Please join the three handles of a 52.5 mm wide breaker, so that one finger switches all poles. The handles share one axle and swing 90°; take it as the datum, with the handles pointing forward.

They stand at the breaker's middle and 17.5 mm to either side. Each ends in a tenon 9.6 mm wide and 3.4 thick, from a shoulder at 7.2 mm to its tip at 10.8, with a 1.75 mm cross hole at 9 mm. The housing's round cheeks reach 7 mm from the axle, and the panel door closes 20.5 mm in front of it. Someone may shove the bar with 50 N anywhere along its length. It sits indoors, and it is what the fitter touches, so it has to insulate. The yearly number is 200,000.

One bar over all three tenons is the simplest joint, so I give it a channel 3.56 mm high, which leaves 0.08 mm above and below each tenon. The bar is 51.5 mm long and 5.8 mm high. It starts 7.3 mm from the axle, 0.3 mm clear of the cheeks, and its raised finger pad ends at 12.25 mm, well short of the door.

A single 1.5 mm tubular rivet runs lengthways through bar and tenons. Two webs, 2.2 mm thick, stand outside the outer tenons and take its flared ends, which lie 0.8 mm inside the bar's ends, away from the finger.

The bar is injection moulded in PA6-GF30 V0, with sides and floor 1.1 to 1.4 mm thick so that it cools evenly; under the four short grooves in its front the floor is down to 0.9 mm. At the bar's two ends it is too thin as drawn: the 1 mm chamfer there runs out over the open channel and leaves a lip of 11 − 10.85 = 0.15 mm, which may not fill and can chip under the finger. The end chamfers must come down to 0.4 mm, which leaves 11.6 − 10.85 = 0.75 mm. A 50 N shove on its end, 3.45 mm past the tenon, gives about 50 × 3.45 / 10 = 17 MPa. Side cores form the channel's open ends and the rivet holes.

The model, in build123d:

```python
"""Tie bar."""

from math import radians, tan
from build123d import *

POLES = 3
PITCH = 17.5
WALL = 1.5
SIDE = PITCH / 2
ROOM = SIDE - WALL  # half the width inside
DRAFT = 0.5
TOGGLE_W = 9.6
TENON = 3.4
BAR = (7.3, 12)  # from the axle
BAR_T = 5.8
TIE_R = 9  # rivet through bar and toggles
TIE_D, TIE_END = 1.5, (POLES - 1) * SIDE + ROOM - 0.1
CUT = Mode.SUBTRACT


def box(y0, z0, y1, z1, r=0):
    return [(y0, z0, r), (y1, z0, r), (y1, z1, r), (y0, z1, r)]


def pad(points, start, end, draft=0, mode=Mode.ADD, plane=Plane.YZ):
    """Feature: an outline of corners (y, z) or (y, z, radius), extruded from start to end."""
    base = Plane(plane.offset(start).origin, z_dir=plane.z_dir * (end - start))
    with BuildSketch(plane.offset(start)) as sketch:
        Polygon(*[p[:2] for p in points], align=None)
        for u, v, r in (p for p in points if len(p) > 2 and p[2]):
            fillet(sketch.vertices().sort_by_distance((u, v, 0))[0], r)
    prism = extrude(sketch.sketch, abs(end - start), base.z_dir, mode=Mode.PRIVATE).solid()
    add(prism.draft(prism.faces().filter_by(base, reverse=True), base, draft) if draft else prism, mode=mode)


def boss(at, d, start, end, draft=0, mode=Mode.ADD, plane=Plane.YZ):
    """Feature: a round boss or hole."""
    high, base = abs(end - start), (Align.CENTER, Align.CENTER, Align.MIN)
    with Locations(Plane(plane.from_local_coords((*at, start)), z_dir=plane.z_dir * (end - start))):
        if draft:
            Cone(d / 2, d / 2 - high * tan(radians(draft)), high, align=base, mode=mode)
        else:
            Cylinder(d / 2, high, align=base, mode=mode)


half, t, toggles = POLES * SIDE - 0.5, TENON / 2 + 0.08, (POLES - 1) * SIDE + TOGGLE_W / 2 + 0.15
floor = 10.85
with BuildPart() as bar:
    pad(box(-half, -BAR_T / 2, half, BAR_T / 2), BAR[0], BAR[1], 1, plane=Plane.XZ)
    chamfer(bar.edges().group_by(Axis.Y)[0].sort_by(SortBy.LENGTH)[:2], 1)
    chamfer(bar.edges().group_by(Axis.Y)[0].sort_by(SortBy.LENGTH)[-2:], 0.4)
    pad(box(-10, -BAR_T / 2 + 0.5, 10, BAR_T / 2 - 0.5), BAR[1], BAR[1] + 0.25, plane=Plane.XZ)  # finger pad
    for x in -PITCH, PITCH:
        for way in 1, -1:
            pad(box(x - 1.6, way * 0.9, x + 1.6, way * 1.8), BAR[1] - 0.25, BAR[1], mode=CUT, plane=Plane.XZ)
    for x0, x1 in (-half - 1, -TIE_END), (-toggles, toggles), (TIE_END, half + 1):  # channel, with two webs for the rivet
        pad(box(x0, -t, x1, t), BAR[0], floor, DRAFT, CUT, Plane.XZ)
    fillet(bar.edges().filter_by_position(Axis.Y, -floor - 0.01, -floor + 0.01).sort_by(SortBy.LENGTH)[-2:], 0.55)  # between the webs
    boss((-TIE_R, 0), TIE_D + 0.1, -half, half, mode=CUT)

result = bar.part
```
